A suction nozzle picks up small screws and rests on the work while a bit drives them through it. Please design the piece that ties the nozzle to its vertical slide; 120 a year.

Heights are from the nozzle's tip, the rest from its axis. The nozzle has an M10 x 1 thread from 24 to 40 mm, a short relief above, and a 17 mm hexagon from 43 mm up. A lock nut 5 mm thick and 16 mm across flats goes on from below. The nozzle's height must be adjustable by a fraction of a millimetre.

The slide's plate is 8 mm thick, its middle 30 mm behind the axis. Its lower edge is at 42 mm, with two M4 threads 11 mm to either side. Keep within 30 mm of the axis sideways: a neck on the work passes there. The load is 15 N upwards at the tip, or 86 N if the slide hits its stop.

With so little to carry, the adjustment and the room decide the shape. The nozzle screws straight into the holder: one turn moves it 1 mm, and the lock nut fixes it at any angle, so its height can be set to a fraction of a turn.

The holder is a flat 6061 block, 36 x 46 x 10 mm, milled and anodised. At 10 mm thick it spans 32 to 42 mm above the tip. The nozzle's thread ends at 40, so 8 mm is engaged, eight turns. The lock nut then sits from 27 to 32 mm, still fully on the thread.

Two 4.5 mm holes take M4 screws from below into the plate's edge. The block's back is flush with the plate's back, 34 mm from the axis. Its sides stop 18 mm from the axis, 12 mm short of the limit, and its upright corners are rounded to 2 mm.

The model, in FreeCAD:

```python
"""Nozzle holder. The origin is on the nozzle's axis at the holder's top face, 42 mm above the tip; +Y points back to the slide."""

import FreeCAD as App
import Part
from FreeCAD import Vector

PLATE_Y = 26
PLATE_T = 8
JAW_T = 10
NOZZLE_PLATE = dict(half=18, screws=11)
CLEARANCE = {3: 3.4, 4: 4.5, 5: 5.5, 6: 6.6, 8: 9}


def jaw_screws(plate):
    return [(x, PLATE_Y + PLATE_T / 2) for x in (-plate["screws"], plate["screws"])]


holder = Part.makeBox(
    2 * NOZZLE_PLATE["half"],
    PLATE_Y + PLATE_T + 12,
    JAW_T,
    Vector(-NOZZLE_PLATE["half"], -12, -JAW_T),
)
upright = [e for e in holder.Edges if abs(e.tangentAt(e.FirstParameter).z) > 0.9]
holder = holder.makeFillet(2, upright)

# M10 x 1: the nozzle is screwed to height and locked by its nut
holes = [Part.makeCylinder(10 / 2, JAW_T + 2, Vector(0, 0, -JAW_T - 1))]
for x, y in jaw_screws(NOZZLE_PLATE):
    holes.append(Part.makeCylinder(CLEARANCE[4] / 2, JAW_T + 2, Vector(x, y, -JAW_T - 1)))
holder = holder.cut(holes)

result = holder
Part.show(result)
```
